Cover the top of a linear carriage and guide a thin steel dust strip back onto the base as it leaves at either end; 600 a year, dry dusty hall. From the carriage's middle and the base's underside, six pads 17 × 11 rise from a deck at z 73 to z 77, 37.5 apart in rows at y ±32.5, and must stay free for a jaw plate, with M3 threads in the deck at x ±18.75, y ±32.5. The strip, 52 wide and 0.15 thick, crosses at z 71.5 and must lie flat on the base, at z 62.5, from 63 mm out. On one side, at y −38.3, a flag covers x −8 to 8 up to z 70.5, and a grease nipple sits at x −12.5, z 67.3.

The strip rubs on this cover, so I mould it in acetal, which slides on steel without oil. One piece covers the carriage and both noses.

It is 135 × 80, with a 1.5 roof, 1.2 skirts and 1° of draft. The roof is at z 76, so the pads stand 1 mm proud through windows with 0.25 play, and the jaw plate never rests on plastic. The skirt ends at z 63.5, 1 mm above the base.

Each nose slopes down over the falling strip. Inside it, 63.6 from the middle, a rib 50 long ends 0.3 above the flat strip and presses down whatever still stands up.

Four bosses reach down to the deck. The screw heads sink into 6.4 bores with 1.3 of plastic under them, below the roof. A notch in one skirt, from x −16 to 9.5, clears flag and nipple. The parting line runs along the skirt's edge, so windows, notch and ribs need no slides.

The part in CadQuery (millimetres):

```python
"""Slider cover."""

import math

import cadquery as cq

CLEAR = {2.5: 2.9, 3: 3.4, 4: 4.5, 5: 5.5}
TOP_Z = 62.5


def mirrored(half):
    return half + [(-u, v) for u, v in reversed(half)]


TABLE_Y, TABLE_Z, DECK_Z, PAD_Z = 38.3, 63.5, 73, 77
PAD_L, PAD_PITCH, PAD_ROW, PAD_Y = 17, 37.5, 32.5, (27, 38)
PAD_HOLES = [(k * PAD_PITCH, s * PAD_ROW) for s in (1, -1) for k in (-1, 0, 1)]
COVER_SCREWS = [(k * PAD_PITCH / 2, s * PAD_ROW) for s in (1, -1) for k in (-1, 1)]
DRAFT = 1
COVER_X, COVER_Y, COVER_Z, COVER_T, SKIRT_T = 67.5, 40, 76, 1.5, 1.2
STRAIGHT_X, NOSE_Y, NOSE_R, NOSE_Z, COVER_STEP = 47.5, 35.5, 5, 71.3, 1
WINDOW_PLAY, COVER_BOSS, BUTTON_BORE, COVER_GRIP = 0.25, 9, 6.4, 1.3
SIDE_NOTCH, SIDE_NOTCH_Z = (-16, 9.5), 71.2
NOTCH_OUTLINE = [(SIDE_NOTCH[0] - 0.5, TABLE_Z - 1), (SIDE_NOTCH[1] + 0.5, TABLE_Z - 1), (SIDE_NOTCH[1], SIDE_NOTCH_Z), (SIDE_NOTCH[0], SIDE_NOTCH_Z)]
RELIEF_Y, RELIEF_H = 27, 0.8
PRESSER_X, PRESSER_Y, PRESSER_GAP = 63.6, 25, 0.3  # the rib that lays the strip down
STRIP_T = 0.15


def cover_form(wall=0.0):
    """The slider cover's outside, or with a wall the room under it."""
    side, top = (SKIRT_T, COVER_T) if wall else (0, 0)
    plan = mirrored([
        (STRAIGHT_X, side - COVER_Y),
        (COVER_X - side, side - NOSE_Y),
        (COVER_X - side, NOSE_Y - side),
        (STRAIGHT_X, COVER_Y - side),
    ])
    roof = mirrored([
        (COVER_X + 1, TABLE_Z),
        (COVER_X + 1, NOSE_Z - top - 0.2),
        (STRAIGHT_X + 0.1 - side / 4, COVER_Z - COVER_STEP - top + side / 6),
        (STRAIGHT_X - 0.7 - side / 6, COVER_Z - top),
    ])
    outline = cq.Sketch().polygon(plan + plan[:1]).vertices(">X or <X").fillet(NOSE_R - side).reset()
    return (
        cq.Workplane("XY", origin=(0, 0, TABLE_Z))
        .placeSketch(outline)
        .extrude(PAD_Z - TABLE_Z, taper=DRAFT)
        .intersect(cq.Workplane("XZ").polyline(roof).close().extrude(COVER_Y + 1, both=True))
    )


def cover_windows():
    return (
        cq.Workplane("XY", origin=(0, 0, DECK_Z))
        .pushPoints(PAD_HOLES)
        .box(PAD_L + 2 * WINDOW_PLAY, PAD_Y[1] - PAD_Y[0] + 2 * WINDOW_PLAY, COVER_Z - DECK_Z, centered=(True, True, False))
    )


cover = cover_form()
chamfer_bar = cq.Workplane("XY").box(2 * COVER_X, 1.1, 1.1).rotate((0, 0, 0), (1, 0, 0), 45)
for s in (1, -1):
    cover = cover.cut(chamfer_bar.translate((0, s * COVER_Y, COVER_Z)))
cover = cover.cut(cover_form(COVER_T))

boss = cq.Solid.makeCone(COVER_BOSS / 2, COVER_BOSS / 2 + 0.1, COVER_Z - DECK_Z - 1)
for x, y in COVER_SCREWS:
    cover = cover.union(cq.Workplane(obj=boss.translate(cq.Vector(x, y, DECK_Z))))

presser_h = NOSE_Z - TOP_Z - PRESSER_GAP - 0.4
spread = 2 * presser_h * math.tan(math.radians(DRAFT))
presser = (
    cq.Workplane("XY", origin=(0, 0, TOP_Z + STRIP_T + PRESSER_GAP))
    .rect(0.9, 2 * PRESSER_Y)
    .workplane(offset=presser_h)
    .rect(0.9 + spread, 2 * PRESSER_Y + spread)
    .loft(ruled=True)
)
for way in (1, -1):
    cover = cover.union(presser.translate((way * PRESSER_X, 0, 0)))
cover = cover.cut(cover_windows())

cover = (
    cover.copyWorkplane(cq.Workplane("XY", origin=(0, 0, COVER_Z)))
    .pushPoints(COVER_SCREWS)
    .cboreHole(CLEAR[3], BUTTON_BORE, COVER_Z - DECK_Z - COVER_GRIP)
)

# notch for the flag and the grease nipple
notch = (
    cq.Workplane("XZ", origin=(0, -TABLE_Y, 0))
    .polyline(NOTCH_OUTLINE)
    .close()
    .extrude(3)
    .edges(">(1,0,1)")
    .fillet(1)
    .edges(">(-1,0,1)")
    .fillet(2)
)
cover = cover.cut(notch)

# the strip passes under each nose
reliefs = (
    cq.Workplane("XY", origin=(0, 0, TABLE_Z))
    .pushPoints([(COVER_X, 0), (-COVER_X, 0)])
    .box(4, 2 * RELIEF_Y, 2 * RELIEF_H)
)
result = cover.cut(reliefs)
```
